- Covers a quadcopter's electronics and carries its cameras, video antenna and satellite receiver, so that all lift off together. 1,500 a year.
- Datum: frame centre, floor at z = 0, nose towards -y.
- Deck: top at z 24.5; M3 nuts at (±46.5, 0). Motor leads enter from both sides along it.
- Behind the deck: a soft holder about 13 mm wide, its top also at z 24.5, runs to y 67.3. Two 3.4 mm battery leads rise through it and run forward to the boards.
- Boards: up to 48 x 51 mm, reaching z 46.5. USB socket on the right, at y 0, z 40.
- Flight camera: 25.2 mm over its spacers, M2 pivots at y -37.1, z 38.5.
- Action camera mount: 25 mm wide, M3 threads in its sides at y -27.2, z 54.6; its prongs stand above.
- Cross spacer: 28.2 mm long, M3 ends, at y 28.8, z 43.4.
- Video antenna: foot at y 42.4, z 43.2, leaning back 22°. Its bracket takes screws at x ±8, y 40.8, z 39.
- Satellite receiver: 18 x 18 x 6 mm, facing the sky.
- Propellers: 64.7 mm radius about (±74.25, ±74.25), z 38 to 45.

A shell that holds this many fittings in place has to be stiff, and the satellite receiver must see through it. Glass-filled nylon, PA6-GF30, does both; carbon filling would screen the signal. At 1,500 a year a mould with three slides is worth making: two for the side holes, vents and USB window, one for the rear slots. The side slides must also shape the flanks along the belt groove, whose 0.35 mm would lock in a mould that only opens upwards.

The wall is 1.8 mm, and 1.6 mm where the upper flanks lean in. It is in facets, with three fins along the roof and back. The nose narrows to about 30 mm at the camera and stays 3 mm clear of the propeller tips.

Flat pads inside meet the camera spacers, the mount and the cross spacer, so their screws don't bend the walls. A hatch in the brow and roof lets the prongs through while the mount's foot stays underneath.

On each side a hollow wing covers the motor leads and reaches the deck nut at x = 46.5. That wide stance steadies the canopy with only two screws to undo.

The model, in build123d:

```python
"""Canopy."""

import functools
from math import radians, sin, tan
from build123d import *

PLATE_T = 3
PAD_T = 1.5
BAY_GAP = 17
Z_ARM = PAD_T + PLATE_T
Z_TOP = Z_ARM + BAY_GAP
Z_DECK = Z_TOP + PLATE_T
M2_CLEAR = 2.2
M3_CLEAR = 3.2
WING_SCREW_AT = 46.5
WALL = 1.8
Z_BELT, Z_BROW, Z_ROOF, BELT_GROOVE = 42.7, 58.7, 63.3, 0.35
CANOPY_FOOT = [(11.5, -47.3), (15.3, -41.5), (17.3, -30), (28.4, -17.4), (28.4, 17.4), (23.5, 27), (20, 33.5), (7.1, 53.3), (6.9, 65), (4.6, 67.3)]
CANOPY_BELT = [(11.4, -47.1), (15, -41.5), (16.7, -29.5), (26.3, -16), (26.3, 17), (17.2, 25.5), (16.6, 31.5), (6.7, 53), (6.5, 64.6), (4.3, 66.8)]
CANOPY_ROOF = [(11.2, -46.8), (14.2, -41.5), (14.3, -20), (15.5, -12), (15.5, 13), (15.4, 16), (15.2, 31), (6.2, 52.6), (6, 64.2), (4, 66.3)]
CHIN, CHEEK_TIP, BROW_Y, STEP, ROOF_END, KNEE, TAIL_END = (-41.5, 32.4), 46, -35.3, (-22, -17), 17, (53.3, 36.8), (67.5, 34.4)
NOSE_WINDOW = [(10.7, Z_DECK - 1), (10.4, 52.3), (7.8, 55.5)]
HATCH = [(12.7, -32.2), (12.7, -17.5), (8, -13.3)]
CHEEK_X, DRAFT = 12.6, 0.6
PORT = (17, 10, 40.8)
FIN_X, FIN_W, FIN_TOP_W = 10, 3.4, 0.9
FIN_SIDE = [(-7.5, 63.2), (0, 65.6), (18, 65.6), (28, 58.3), (30.4, 53.4)]
FIN_MIDDLE = [(-7.5, 63.2), (0, 65.6), (18, 65.6), (31.5, 55.8), (33.9, 50.8)]
WING_OUTLINE = [(25, 17.2), (35, 17.2), (50.3, 7.3)]
WING_ROOT_Z, WING_SLOPE, WING_T, WING_SEAT_Z, WING_LEG = 33.2, 8.7, 2, 28, (42.6, 6.8)
WING_RIBS, RIB_L, RIB_W, RIB_H = (35.3, 40.4), 20.4, 2.6, 1.9
BROW_NOTCHES = [(2.5, 3), (7.4, 3), (12.2, 5)]
VENTS, VENT_AT, VENT_STEP, VENT_L, VENT_W, VENT_ANGLE = 3, (47.2, 36.3), (-2.8, -2.7), 10, 1.4, -39
TAIL_SLOTS, TAIL_SLOT_PITCH, TAIL_SLOT_AT, TAIL_SLOT, REAR_SLOT_Z, REAR_SLOT_W = 3, 2.8, (59.5, 30.5), (6.5, 1.2), 29.5, 5.5
FRONT_SCREW, REAR_SCREW, SIDE_BOSS_D = (-27.2, 54.6), (28.8, 43.4), 7
FRONT_BOSS_X, REAR_BOSS_X, REAR_SEAT_X = 16.7, 17.5, 14.2
CAMERA_PIVOT = (-37.1, 38.5)
CAMERA_SEAT_X = 13.5
ANTENNA_AT = (42.4, 43.2)
ANTENNA_HOLE = 10.6
BRACKET_SCREW, BRACKET_PILOT_D = (8, 40.8), 1.85
BRACKET_BOSS_D, BRACKET_BOSS_Z = 5.2, 39
CAMERA_BODY = (20, 19)
CAMERA_SPACER, CAMERA_WASHER = (5, 2.6), (5, 0.5)
BOTTOM = (Align.CENTER, Align.CENTER, Align.MIN)
TOP = (Align.CENTER, Align.CENTER, Align.MAX)


def outline(corners, plane=Plane.XY):
    """A flat face through corners (x, y) or (x, y, fillet radius)."""
    if sum(a[0] * b[1] - a[1] * b[0] for a, b in zip(corners, [*corners[1:], corners[0]])) < 0:
        corners = corners[::-1]
    points, runs = [Vector(c[0], c[1]) for c in corners], []
    for k, corner in enumerate(corners):
        here, radius = points[k], corner[2] if len(corner) > 2 else 0
        back, on = (points[k - 1] - here).normalized(), (points[(k + 1) % len(points)] - here).normalized()
        half = radians(back.get_angle(on)) / 2
        reach = radius / tan(half)
        runs.append([here + back * reach, here + (back + on).normalized() * (radius / sin(half) - radius), here + on * reach] if radius else [here])
    edges = []
    for run, after in zip(runs, runs[1:] + runs[:1]):
        if len(run) > 1:
            edges.append(Edge.make_three_point_arc(*run))
        edges.append(Edge.make_line(run[-1], after[0]))
    return plane * Face(Wire(edges))


def both_x(half):
    return [*half, *((-c[0], *c[1:]) for c in reversed(half) if c[0])]


def both_y(half):
    return [*half, *((c[0], -c[1], *c[2:]) for c in reversed(half) if c[1])]


def inset(points, by):
    """The polygon with each side moved inward; its corners run anticlockwise."""
    out = []
    for k, p in enumerate(points):
        a, b = (Vector(*p) - Vector(*points[k - 1])).normalized(), (Vector(*points[(k + 1) % len(points)]) - Vector(*p)).normalized()
        mitre = (Vector(-a.Y, a.X) + Vector(-b.Y, b.X)) * (by / (1 + a.dot(b)))
        out.append((p[0] + mitre.X, p[1] + mitre.Y))
    return out


def level(z):
    return Plane.XY.offset(z)


BRACKET_SCREWS = [(side * BRACKET_SCREW[0], BRACKET_SCREW[1]) for side in (1, -1)]


def canopy_outline(z, by):
    """The plan outline at height z, moved in by so much."""
    low, high, (z0, z1) = (CANOPY_FOOT, CANOPY_BELT, (Z_DECK, Z_BELT)) if z <= Z_BELT else (CANOPY_BELT, CANOPY_ROOF, (Z_BELT, Z_ROOF))
    f = (z - z0) / (z1 - z0)
    return outline(inset(both_x([(a[0] + f * (b[0] - a[0]), a[1] + f * (b[1] - a[1])) for a, b in zip(low, high)]), by), level(z))


def canopy_side():
    """The outline from the side, anticlockwise from the chin."""
    nose = CANOPY_FOOT[0][1]
    return [(nose - 3, Z_DECK - 3), (TAIL_END[0] + 3, Z_DECK - 3), (TAIL_END[0] + 3, TAIL_END[1] - 0.5), KNEE, (ROOF_END, Z_ROOF), (STEP[1], Z_ROOF),
            (STEP[0], Z_BROW), (BROW_Y, Z_BROW), (nose - 3, CHEEK_TIP - 3)]


@functools.cache
def canopy_form(by):
    """The faceted body: the skin itself at 0, the room inside it at the wall's thickness."""
    rows = [(Z_DECK - 1, by), (Z_BELT, by), (Z_ROOF + 1, by)] if by else [
        (Z_DECK, 0), (Z_BELT - 0.5, 0), (Z_BELT, BELT_GROOVE), (Z_BELT + 0.3, 0), (Z_ROOF + 1, 0)]
    with BuildPart() as form:
        loft([canopy_outline(*row) for row in rows], ruled=True)
        extrude(outline(inset(canopy_side(), by), Plane.YZ), 40, both=True, mode=Mode.INTERSECT)
    return form.part


def wing_plane(drop=0):
    return Plane((CANOPY_FOOT[3][0] - 1, 0, WING_ROOT_Z - drop), x_dir=(1, 0, -tan(radians(WING_SLOPE))), z_dir=(tan(radians(WING_SLOPE)), 0, 1))


@functools.cache
def wing_hollow():
    """The tunnel for the motor leads, under the left wing and through the wall."""
    (root, half), (skirt, _), (leg, leg_half) = *WING_OUTLINE[:2], WING_LEG
    plan = [(root - 3, half - WALL), (skirt - 0.5, half - WALL), (skirt - 0.5, half + 3), (55, half + 3), (55, leg_half), (leg + 2, leg_half, 0), (leg, leg_half - 2, 0)]
    with BuildPart() as hollow:
        extrude(outline(both_y(plan), level(Z_DECK - 1)), 12, taper=1)
        split(bisect_by=wing_plane(WING_T), keep=Keep.BOTTOM)
    return hollow.part


def wing():
    with BuildPart() as piece:
        extrude(outline(both_y(WING_OUTLINE), level(Z_DECK)), 12, taper=1)
        split(bisect_by=wing_plane(), keep=Keep.BOTTOM)
        for x in WING_RIBS:
            z = WING_ROOT_Z - (x - wing_plane().origin.X) * tan(radians(WING_SLOPE))
            loft([outline(both_x([(w / 2, front), (w / 2, back)]), Plane((x, 0, height)))
                  for w, front, back, height in ((RIB_W + 0.4, -RIB_L / 2 - 1.5, RIB_L / 2, z - 0.5), (0.9, -RIB_L / 2 + 5, RIB_L / 2 - 0.3, z + RIB_H))], ruled=True)
        with Locations((WING_SCREW_AT, 0, WING_SEAT_Z)):
            Cylinder(3, 6, align=BOTTOM, mode=Mode.SUBTRACT)
            Cylinder(M3_CLEAR / 2 + 0.1, 6, align=TOP, mode=Mode.SUBTRACT)
    return piece.part


def fin(x, ridge):
    """A rib along the roof and down the back."""
    roof = lambda y: Z_ROOF - max(y - ROOF_END, 0) * (Z_ROOF - KNEE[1]) / (KNEE[0] - ROOF_END)
    with BuildPart() as rib:
        loft([outline(both_x([(FIN_W / 2, roof(y) - 0.9), (FIN_TOP_W / 2, z)]), Plane.XZ.shift_origin((x, 0, 0)).offset(-y)) for y, z in ridge], ruled=True)
    return rib.part


def inner_pad(x, y, z, width):
    """A flat seat inside the left wall, drafted up to the roof."""
    lean = tan(radians(DRAFT))
    with BuildPart() as pad:
        loft([outline([(x + lean * (z - h), y - w), (24, y - w), (24, y + w), (x + lean * (z - h), y + w)], level(h))
              for h, w in ((z - 3.2, width / 2), (Z_ROOF + 1, width / 2 + 0.4))], ruled=True)
    return pad.part


def nose_window():
    with BuildPart() as window:
        extrude(outline(both_x(NOSE_WINDOW), Plane.XZ.offset(-BROW_Y + 1)), 15)
    return window.part


@functools.cache
def side_openings():
    """Holes, vents and slots of the left side, as the prisms along x that form them."""
    with BuildPart() as cuts:
        with BuildSketch(Plane.YZ.offset(CHEEK_X - 1)):
            with Locations(FRONT_SCREW, REAR_SCREW):
                Circle(M3_CLEAR / 2 + 0.1)
            with Locations(CAMERA_PIVOT):
                Circle(M2_CLEAR / 2 + 0.1)
        extrude(amount=12)
        with Locations(Plane((CAMERA_SEAT_X, *CAMERA_PIVOT), x_dir=(0, 1, 0), z_dir=(1, 0, 0))):
            Cone(CAMERA_WASHER[0] / 2 + 0.2, 3.6, 6, align=BOTTOM)
        with BuildSketch(Plane.YZ.offset(3.5)):
            with Locations(*[(VENT_AT[0] + k * VENT_STEP[0], VENT_AT[1] + k * VENT_STEP[1]) for k in range(VENTS)]):
                Rectangle(VENT_L, VENT_W, rotation=VENT_ANGLE)
            with Locations(TAIL_SLOT_AT), GridLocations(0, TAIL_SLOT_PITCH, 1, TAIL_SLOTS):
                Rectangle(*TAIL_SLOT)
        extrude(amount=20)
    return cuts.part


def port_window():
    with BuildPart() as window:
        with BuildSketch(Plane.YZ.offset(-20)):
            with Locations((0, PORT[2])):
                RectangleRounded(PORT[0], PORT[1], 1)
        extrude(amount=-10, taper=-1)
    return window.part


def rear_slots():
    with BuildPart() as slots:
        with Locations(Plane.XZ.offset(-TAIL_END[0])), Locations((0, REAR_SLOT_Z)), GridLocations(0, TAIL_SLOT_PITCH, 1, TAIL_SLOTS):
            Box(REAR_SLOT_W, TAIL_SLOT[1], 6)
    return slots.part


def left_and_right(shape):
    return [shape, shape.mirror(Plane.YZ)]


@functools.cache
def canopy_room():
    pads = [inner_pad(CHEEK_X, *FRONT_SCREW, 7), inner_pad(CAMERA_BODY[0] / 2 + CAMERA_SPACER[1], *CAMERA_PIVOT, 5.6), inner_pad(REAR_SEAT_X, *REAR_SCREW, 6)]
    form, pads = canopy_form(WALL), [p for pad in pads for p in left_and_right(pad)]
    with BuildPart() as room:
        add(form)
        add(pads, mode=Mode.SUBTRACT)
        with Locations(level(BRACKET_BOSS_Z)), Locations(*BRACKET_SCREWS):
            Cone(BRACKET_BOSS_D / 2, BRACKET_BOSS_D / 2 + 0.1, 9, align=BOTTOM, mode=Mode.SUBTRACT)
    return room.part


@functools.cache
def make_canopy():
    skin, room, nose = canopy_form(0), canopy_room(), CANOPY_FOOT[0][1]
    ribs = [fin(0, FIN_MIDDLE), fin(FIN_X, FIN_SIDE), fin(-FIN_X, FIN_SIDE)]
    wings, tunnels = left_and_right(wing()), left_and_right(wing_hollow())
    openings = [nose_window(), port_window(), rear_slots(), *left_and_right(side_openings())]
    fall = (Z_BROW - CHEEK_TIP + 3) / (BROW_Y - nose + 3)
    with BuildPart() as canopy:
        add(skin)
        extrude(outline([(CHIN[0], Z_DECK), (nose - 1, CHIN[1] + 1.4), (nose - 1, Z_DECK)], Plane.YZ), 20, both=True, mode=Mode.SUBTRACT)
        add(ribs + wings)
        for side in (1, -1):
            for x, at in ((FRONT_BOSS_X, FRONT_SCREW), (REAR_BOSS_X, REAR_SCREW)):
                with Locations(Plane((side * x, *at), z_dir=(side, 0, 0))):
                    Cone(SIDE_BOSS_D / 2 + 0.1, SIDE_BOSS_D / 2, 3, align=TOP)
                    if at is REAR_SCREW:
                        Cone(SIDE_BOSS_D / 2 - 0.4, SIDE_BOSS_D / 2, 3, align=BOTTOM, mode=Mode.SUBTRACT)
        add(room, mode=Mode.SUBTRACT)
        add(tunnels + openings, mode=Mode.SUBTRACT)
        extrude(outline(both_x(HATCH), level(Z_BROW - 2.5)), 9, taper=-DRAFT, mode=Mode.SUBTRACT)
        with Locations((0, ANTENNA_AT[0], KNEE[1])):
            Cone(ANTENNA_HOLE / 2, ANTENNA_HOLE / 2 + 0.2, 13, align=BOTTOM, mode=Mode.SUBTRACT)
        with Locations(level(BRACKET_BOSS_Z)), Locations(*BRACKET_SCREWS):
            Cylinder(BRACKET_PILOT_D / 2, 9, align=BOTTOM, mode=Mode.SUBTRACT)
        for x, run in BROW_NOTCHES:
            y, z = BROW_Y - 0.5, Z_BROW - 0.5 * fall
            for side in (1, -1):
                extrude(outline([(y, z + 1), (y - run, z + 1), (y - run, z - run * fall - 0.6), (y, z - 0.6)], Plane.YZ.offset(side * x)), 0.5, both=True, mode=Mode.SUBTRACT)
    return canopy.part


result = make_canopy()
```
